This is the lid of a hanging lantern. It closes the chimney, shelters the vents and takes the lamp's weight at its centre. Datum: the chimney's top flange at its rivet circle, up positive.

- The flange slopes down outward at 3.5 degrees, is about 78 mm across and has a 42 mm opening. Six 5 mm rivets join it to the cap on a 60 mm circle.
- Six vents, 16 mm wide, run down the chimney's side from -4.6 to -20.1, with round lower ends. At least 800 mm² must stay uncovered, and the rest should be hidden.
- A wire eye passes through the centre. Its two legs together measure 3.6 x 3.04 mm. They spread under a washer 10 mm across, and the eye must turn.
- Pull at the eye: 35 N.
- Hot gas beneath, damp air above; bright with wiping only. 20,000 a year.

Thickness comes from the pull. Taken as a flat disc held at the rivets, 0.8 mm sheet sees about 87 MPa round the washer. Even doubled at the edge of the hole, that is below the 205 MPa at which cold stainless steel 304 yields. At 200 °C it yields at about 130 MPa, so a full pull on a hot lamp may yield the hole's very edge; the sheet round the washer stays below that, and holds.

The crown falls outward at the flange's own 3.5 degrees, so the two sheets lie together under the rivets, and water runs off.

The rim comes down to -9.1. It hides the vents' upper ends and leaves the lowest 11 mm of each in the open, about 890 mm² in all. It flares from 85 to 91 mm across, which stands it well off the chimney.

The centre hole is 5.3 mm. The legs measure 4.7 mm corner to corner, so the eye turns freely. The rivet holes are 5.2 mm.

One shallow draw makes the shape; trimming and piercing finish it.

The model, in FreeCAD:

```python
"""Cap. Heights are from the lamp's foot; the brief's datum is at 252.1."""

from math import atan2, cos, radians, sin, tan
import FreeCAD as App
import Part
from FreeCAD import Vector

SHEET = 0.8  # thickness
CAP_D, CAP_Z, CAP_TOP, CAP_SHOULDER_D, CAP_R = 91, 243, 254, 85, 5
CAP_FLAT_D, CROWN, CROWN_R = 24, 3.5, 200
CAP_RIVETS, RIVET_CIRCLE, RIVET_TURN = 6, 60, -4.5
CAP_RIVET = (5, 6, 11.2, 2.5)
RIVET_PLAY = 0.2
EYE_HOLE = 5.3


def crown_z(r):
    return CAP_TOP - (r - CAP_FLAT_D / 2) * tan(radians(CROWN))


def along(corner, distance, slope):
    """Point at a distance from a corner, outward and down the slope."""
    return corner + Vector(cos(slope), 0, -sin(slope)) * distance


def square_to(slope):
    """Unit vector square to a slope, outward and up."""
    return Vector(sin(slope), 0, cos(slope))


def inside(point, slope):
    """Point one sheet thickness under a point of the outer line."""
    return point - square_to(slope) * SHEET


def bend_middle(start, radius, slope, end_slope):
    """Middle of a bend that starts at a point and turns from one slope to another."""
    centre = start - square_to(slope) * radius
    return centre + square_to((slope + end_slope) / 2) * radius


# slopes of the crown and the skirt, and the ends of the two bends between them
crown = radians(CROWN)
flat_corner = Vector(CAP_FLAT_D / 2, 0, CAP_TOP)
shoulder = Vector(CAP_SHOULDER_D / 2, 0, crown_z(CAP_SHOULDER_D / 2))
skirt = atan2(shoulder.z - CAP_Z, CAP_D / 2 - shoulder.x)
crown_bend = CROWN_R * tan(crown / 2)
shoulder_bend = CAP_R * tan((skirt - crown) / 2)

flat_end = along(flat_corner, -crown_bend, 0)
crown_start = along(flat_corner, crown_bend, crown)
crown_end = along(shoulder, -shoulder_bend, crown)
skirt_start = along(shoulder, shoulder_bend, skirt)

crown_middle = bend_middle(flat_end, CROWN_R, 0, crown)
shoulder_middle = bend_middle(crown_end, CAP_R, crown, skirt)

# the section starts at the eye hole
eye_top = Vector(EYE_HOLE / 2, 0, CAP_TOP)
eye_bottom = Vector(EYE_HOLE / 2, 0, CAP_TOP - SHEET)
rim_outer = Vector(CAP_D / 2, 0, CAP_Z)
rim_inner = Vector(CAP_D / 2 - SHEET / sin(skirt), 0, CAP_Z)

section = [
    Part.LineSegment(eye_top, flat_end),
    Part.Arc(flat_end, crown_middle, crown_start),
    Part.LineSegment(crown_start, crown_end),
    Part.Arc(crown_end, shoulder_middle, skirt_start),
    Part.LineSegment(skirt_start, rim_outer),
    Part.LineSegment(rim_outer, rim_inner),
    Part.LineSegment(rim_inner, inside(skirt_start, skirt)),
    Part.Arc(
        inside(skirt_start, skirt),
        inside(shoulder_middle, (crown + skirt) / 2),
        inside(crown_end, crown),
    ),
    Part.LineSegment(inside(crown_end, crown), inside(crown_start, crown)),
    Part.Arc(
        inside(crown_start, crown),
        inside(crown_middle, crown / 2),
        inside(flat_end, 0),
    ),
    Part.LineSegment(inside(flat_end, 0), eye_bottom),
    Part.LineSegment(eye_bottom, eye_top),
]
profile = Part.Face(Part.Wire([curve.toShape() for curve in section]))
cap = profile.revolve(Vector(0, 0, 0), Vector(0, 0, 1), 360)

# rivet holes, square to the crown
rivet_axis = square_to(crown)
rivet_point = Vector(RIVET_CIRCLE / 2, 0, crown_z(RIVET_CIRCLE / 2))
rivet_hole = Part.makeCylinder(
    (CAP_RIVET[0] + RIVET_PLAY) / 2, 6, rivet_point - rivet_axis * 3, rivet_axis
)
for i in range(CAP_RIVETS):
    cap = cap.cut(
        rivet_hole.rotated(Vector(0, 0, 0), Vector(0, 0, 1), RIVET_TURN + i * 360 / CAP_RIVETS)
    )

result = cap
Part.show(result)
```
